Sheets of wood, acrylic and leather lie on a row of 41 slats while a 100 W laser cuts through them from above, and we need 12,300 slats a year. From the middle of the slat's length, it rests on two steel tubes between 410 and 450 mm to each side, stands in comb notches 5.6 mm wide that hold it up to 14 mm above those seats, and is kept from sliding by stops at 461 mm; the notches are 35 mm apart, and the work must lie 25 mm above the seats. With 50 kg spread over the bed a slat carries 12 N, but a heavy object may put the same 50 kg on the middle of only five slats, 98 N each.

The beam comes through the work and strikes whatever holds it, so the slat should touch the sheet in as little as possible. Its top 7 mm tapers from 5 mm to an edge 1 mm wide, which at 35 mm pitch covers 3% of the sheet.

That section is constant along the length, and 12,300 slats of 920 mm make 11.3 km a year. This pays for an extrusion die at the supplier; afterwards each slat is only sawn and anodised. 6063-T6 extrudes well and doesn't burn.

The 5 mm body drops into the 5.6 mm notch, and the length leaves 1 mm at each stop, so a fouled slat lifts out by hand.

Over the 820 mm between the tubes, 12 N spread out sags it about 0.3 mm. With 98 N at the middle it sags about 3.4 mm, at 98 × 820 / 4 / 351 = 57 MPa, and springs back.

The part in FreeCAD (millimetres):

```python
"""Slat, lying along y. Its origin is the middle of the top edge, 25 mm above the seats."""

import FreeCAD as App
import Part
from FreeCAD import Vector

SLAT_T = 5
SLAT_H = 25
SLAT_L = 920
SLAT_SECTION = [(-SLAT_T / 2, -SLAT_H), (SLAT_T / 2, -SLAT_H), (SLAT_T / 2, -7), (0.5, 0), (-0.5, 0), (-SLAT_T / 2, -7)]


def make_slat():
    points = [Vector(x, -SLAT_L / 2, z) for x, z in SLAT_SECTION]
    section = Part.Face(Part.makePolygon(points + points[:1]))
    return section.extrude(Vector(0, SLAT_L, 0))


result = make_slat()
Part.show(result)
```
